A urethane sole, 34 mm wide, is to be cast round a stiff core that links it to the ankle bracket of a small walking robot. With the ankle axis as datum, the floor is 78 mm down and the sole runs from 32 mm behind to 106 mm ahead; the bracket lies against one side of the core, with M4 screws 55.5 mm down at 14 mm behind, 14 mm ahead and 36 mm ahead. A rubber strip of 49 mm radius round the ankle passes above the core as the foot tilts. The ankle drive can press the toe down with 33.5 N m, feet for both sides are wanted from one part, and the need is six a year.

A flat plate on edge is stiffest in the direction in which the toe bends it, and it can be turned over for the other foot. I take 15 mm 6061-T6, laser-cut, then drilled and tapped right through so that screws enter from either side.

Peak torque at the toe is 33.5 / 0.106 = 316 N. At the foremost cross hole, where the net section modulus is about 380 mm³, that gives 316 × 28 / 380 = 23 MPa. The depth rises to 28 mm just ahead of the bracket's front screw.

Under the ankle the top lies 50 mm below the axis, so it passes the rubber strip with 1 mm to spare; where it rises to 43 mm further ahead, it stays over 54 mm from the axis. The underside is at 71 mm, which leaves 7 mm above the floor for the urethane. Four 4 mm cross holes near the lower edge let the urethane flow through and lock the sole on.

The part in CadQuery (millimetres):

```python
"""Foot core, lying on its side: the ankle axis is the z axis, x points to the heel and y up."""

import cadquery as cq

CORE_THICK, FOOT_SCREWS = 15, [(14, -55.5), (-14, -55.5), (-36, -55.5)]
CORE_OUTLINE = [(23, -71), (23, -50), (-22, -50), (-42, -43), (-80, -58), (-95, -62), (-95, -71)]
CORE_KEYS, CORE_KEY_D = [(y, -66) for y in (2, -26, -54, -78)], 4


def make_foot_core():
    return (
        cq.Workplane("XY")
        .polyline(CORE_OUTLINE)
        .close()
        .extrude(CORE_THICK)
        .edges("|Z")
        .fillet(3)
        .faces(">Z")
        .workplane(origin=(0, 0, 0))
        .pushPoints(FOOT_SCREWS)
        .hole(4)
        .pushPoints(CORE_KEYS)
        .hole(CORE_KEY_D)
    )


result = make_foot_core()
```
